Cooling air for a benchtop muffle furnace, up to 80 m³/h, leaves through the removable cover at the back of the case. Behind the cover is the bay with the heater's live terminal, so fingers must be kept out. A technician takes the cover off with hand tools to change the heater.

Seen from behind, and measured from the centre of the frame's opening, which is 418 mm wide and 269 mm high:

- The frame has 3.2 mm screw holes 218 mm to each side, 113 mm up and down.
- A ceramic tube, 16 mm outside, brings room air to the chamber. It comes through the cover 85 mm to the right and 36.5 mm down, and ends 1.5 mm behind the frame's face. Being fired, it varies in size and straightness. It should not draw in the warm air that leaves.

The air must sweep the whole chamber and leave high up, about 27 K above room temperature. Yearly need: 3,600.

A flat plate is enough: 1.5 mm DC01 steel, laser-cut and powder-coated. At 452 × 306 mm it overlaps the frame by at least 17 mm on every side, so the air leaves by the slots. Four screws in 5 mm holes hold it, which makes it quick to remove. One of them needs a toothed washer under its head, which bites through the paint and earths the cover. Without it, a loose wire in the bay could make the cover live, so it must go back each time.

The slots decide the rest. There are 33 of them, 78 × 4 mm, in three columns. Together they open 102 cm², so the air leaves at no more than 0.0222 / 0.0102 = 2.2 m/s. A 4 mm slot is too narrow for a finger.

They lie between 58 and 132 mm above the centre, just below the top of the frame's opening. Air has to rise past the chamber to reach them. The inlet tube's hole is 85 mm below the lowest slot, and warm air rises away from it.

That hole is 20 mm across. The 2 mm all round takes up the tube's scatter and keeps the steel from loading it.

Left open, though, this gap fails the tube's need for room air. It opens 1.1 cm², so about 1% of the warm air, 0.9 m³/h, blows out right round the tube's mouth and can be drawn in. So a soft silicone washer goes on the tube behind the cover, 15 mm inside, 40 mm outside and 3 mm thick. It grips the tube, and the cover pushes it along as it goes on, so it shuts the gap even where the tube sits off centre. The model below is the plate alone, as this washer and the toothed one are separate pieces.

The model, in CadQuery:

```python
"""Rear cover. Lets the cooling air out at the top and passes the inlet tube.

Origin in the middle of the inner face. z points to the back, y down and,
seen from behind, x to the left.
"""

import cadquery as cq

TOP = 570
DECK = 165
SHEET = 1.5
SHELL_Z = (TOP + DECK) / 2
CLEAR = 5
PANEL_W, PANEL_H = 452, 306
PANEL_SCREWS = [(x, z) for x in (-218, 218) for z in (-113, 113)]
VENT_W = 4
VENT_PITCH = 7
CHAMBER_Z = 373
FLUE_X = 85
FLUE_UP = 42
INLET_D = 16
FIRED_ROOM = 4  # shut by a silicone washer on the tube
SLOT_L = 78
SLOT_PITCH = 142


def cover(w, h, screws):
    return (
        cq.Workplane("XY")
        .rect(w, h)
        .extrude(SHEET)
        .edges("|Z")
        .fillet(2)
        .faces(">Z")
        .workplane(origin=(0, 0, 0))
        .pushPoints(screws)
        .hole(CLEAR)
    )


plate = (
    cover(PANEL_W, PANEL_H, PANEL_SCREWS)
    .faces(">Z")
    .workplane(origin=(0, -95, 0))
    .rarray(SLOT_PITCH, VENT_PITCH, 3, 11)
    .slot2D(SLOT_L, VENT_W)
    .cutThruAll()
    .faces(">Z")
    .workplane(origin=(0, 0, 0))
    .pushPoints([(-FLUE_X, SHELL_Z - CHAMBER_Z + FLUE_UP)])
    .hole(INLET_D + FIRED_ROOM)
)

result = plate
```
